This piece carries a small chemical valve on a flat panel and anchors its four M3 clamping screws, which come down on a 22 mm square and pull 250 N each. Heights are from the panel. The valve body stands on two feet at 10 mm, each reaching from about 8 to 14 mm from the valve's axis along the tube line; between them a 23.5 mm bowl hangs down to 7.8 mm, with free room beside it up to 22 mm, and 15.2 mm tube necks run at 16.5 mm. The screws end at 1 mm in steel nuts, 5.5 mm across flats and 2.4 mm high, which must not turn while the screws are driven from above. Two M4 panel screws sit 39 mm apart across the tube line. Beyond 16 mm from the axis along the tubes, fittings need the space above 2.5 mm. The knob can twist the valve with 2 N·m, in acid fumes up to 40 °C. We need 10,000 a year.

The screws pull all the time and fumes surround the piece, so it is moulded in PVDF, which resists both creep and acid better than the common cheap plastics.

A plate of 29.4 x 48 x 5 mm clears the fittings and takes two 4.5 mm panel holes. Four 6 mm posts rise to the body's feet at 10 mm. Even alone they would carry 250 N each at about 14 MPa; cradles 4 mm thick join them in pairs and share the load. The necks hang to 8.9 mm, below the feet, so a trough of 7.9 mm radius in the cradles clears them by 0.3 mm.

The nut pockets open downward. They narrow to 5.4 mm across flats at their seat, 4 mm up, so a pressed-in nut of full size stays put and cannot turn. ISO 4032 lets a nut be as small as 5.32 mm; such a nut cannot turn either, but it sits loose and must be held up until its screw catches. The underside is relieved by 1.5 mm, so that the plate bears on its rim and bosses. Two tapered ribs stand beside the bowl.

The model, in FreeCAD:

```python
"""Base."""

import FreeCAD as App
import Part
from FreeCAD import Vector
from math import cos, pi, radians, sin, tan

DRAFT = 0.6
PLAY = 0.3
SLOPE = tan(radians(DRAFT))
SCREW_HOLE = 3.4
SCREW_SQUARE = 22
NUT_AF = 5.5
NUT_SEAT = 4
BASE_W, BASE_L, BASE_T, BASE_R = 29.4, 48, 5, 5
POST_D, POST_TOP, CRADLE_X, CRADLE_T = 6, 10, 11.5, 4
RIB_W, RIB_T, RIB_Y, RIB_TOP, RIB_TAPER = 6.5, 2.4, 13.1, 17.5, 1.5
MOUNT_SPAN, MOUNT_HOLE = 39, 4.5  # ISO 273 holes for M4
BASE_RIM, BASE_RELIEF = 2.5, 1.5
PORT_Z = 16.5
PORT_D = 15.2


def corners(z=0):
    """The places of the four clamping screws."""
    half = SCREW_SQUARE / 2
    return [Vector(x, y, z) for x in (-half, half) for y in (-half, half)]


def rounded_rectangle(width, length, radius, z):
    """A centred rectangle with round corners, at the height z."""
    x, y = width / 2 - radius, length / 2 - radius
    places = ((x, y, 0), (-x, y, 90), (-x, -y, 180), (x, -y, 270))
    arcs = [Part.makeCircle(radius, Vector(px, py, z), Vector(0, 0, 1), a, a + 90) for px, py, a in places]
    edges = []
    for arc, following in zip(arcs, arcs[1:] + arcs[:1]):
        edges += [arc, Part.makeLine(arc.Vertexes[-1].Point, following.Vertexes[0].Point)]
    return Part.Wire(edges)


def rounded_block(width, length, radius, z, height, taper):
    """A block with round corners, which narrows upwards from the height z."""
    inset = height * tan(radians(taper))
    bottom = rounded_rectangle(width, length, radius, z)
    top = rounded_rectangle(width - 2 * inset, length - 2 * inset, radius - inset, z + height)
    return Part.makeLoft([bottom, top], True, True)


def hexagon(flats, place):
    """A hexagon with two of its flats square to X."""
    r = flats / 2 / cos(pi / 6)
    angles = [radians(30 + 60 * i) for i in range(7)]
    return Part.makePolygon([place + Vector(r * cos(a), r * sin(a), 0) for a in angles[:6]]
                            + [place + Vector(r * cos(angles[0]), r * sin(angles[0]), 0)])


def screw_holes(mouth, end):
    """The four cored screw holes, which narrow from the height mouth to the height end."""
    depth = mouth - end
    wide = SCREW_HOLE + 2 * SLOPE * depth
    return [Part.makeCone(SCREW_HOLE / 2, wide / 2, depth, place) for place in corners(end)]


base = rounded_block(BASE_W, BASE_L, BASE_R, 0, BASE_T, DRAFT)
base = base.makeFillet(0.4, [e for e in base.Edges if abs(e.CenterOfMass.z - BASE_T) < 1e-4])

# posts, and cradles under the ports
height = POST_TOP - BASE_T
inset = height * SLOPE
supports = [Part.makeCone(POST_D / 2, POST_D / 2 - inset, height, place) for place in corners(BASE_T)]
for x in (-CRADLE_X, CRADLE_X):
    y, half = -SCREW_SQUARE / 2, CRADLE_T / 2
    profile = Part.makePolygon([
        Vector(x - half, y, BASE_T),
        Vector(x + half, y, BASE_T),
        Vector(x + half - inset, y, POST_TOP),
        Vector(x - half + inset, y, POST_TOP),
        Vector(x - half, y, BASE_T),
    ])
    supports.append(Part.Face(profile).extrude(Vector(0, SCREW_SQUARE, 0)))
base = base.fuse(supports).removeSplitter()
base = base.cut(Part.makeCylinder(PORT_D / 2 + PLAY, BASE_W, Vector(-BASE_W / 2, 0, PORT_Z), Vector(1, 0, 0)))

# ribs beside the bowl
rib = rounded_block(RIB_W, RIB_T, 0.6, BASE_T, RIB_TOP - BASE_T, RIB_TAPER)
base = base.fuse([rib.translated(Vector(0, y, 0)) for y in (-RIB_Y, RIB_Y)]).removeSplitter()
rib_feet = [
    e for e in base.Edges
    if abs(e.CenterOfMass.z - BASE_T) < 1e-4
    and abs(e.CenterOfMass.x) < RIB_W / 2 + 0.1
    and abs(abs(e.CenterOfMass.y) - RIB_Y) < RIB_T / 2 + 0.1
]
base = base.makeFillet(0.5, rib_feet)

# the underside bears on its rim and bosses
relief = rounded_block(BASE_W - 2 * BASE_RIM, BASE_L - 2 * BASE_RIM, BASE_R - BASE_RIM, 0, BASE_RELIEF, 1)
spread = BASE_RELIEF * tan(radians(1))
mounts = [Vector(0, y, 0) for y in (-MOUNT_SPAN / 2, MOUNT_SPAN / 2)]
bosses = [Part.makeCone(NUT_AF / 2 + 2, NUT_AF / 2 + 2 + spread, BASE_RELIEF, place) for place in corners()]
bosses += [Part.makeCone(MOUNT_HOLE / 2 + 2, MOUNT_HOLE / 2 + 2 + spread, BASE_RELIEF, place) for place in mounts]
base = base.cut(relief.cut(bosses))

# pockets, which narrow to grip the nuts
nut_seat = NUT_AF - 0.1
nut_mouth = nut_seat + 2 * NUT_SEAT * tan(radians(1.5))
pockets = [
    Part.makeLoft([hexagon(nut_mouth, place), hexagon(nut_seat, place + Vector(0, 0, NUT_SEAT))], True, True)
    for place in corners()
]
base = base.cut(pockets)
base = base.cut(screw_holes(POST_TOP, NUT_SEAT))
base = base.cut([Part.makeCylinder(MOUNT_HOLE / 2, BASE_T + 2, place - Vector(0, 0, 1)) for place in mounts])

result = base
Part.show(result)
```
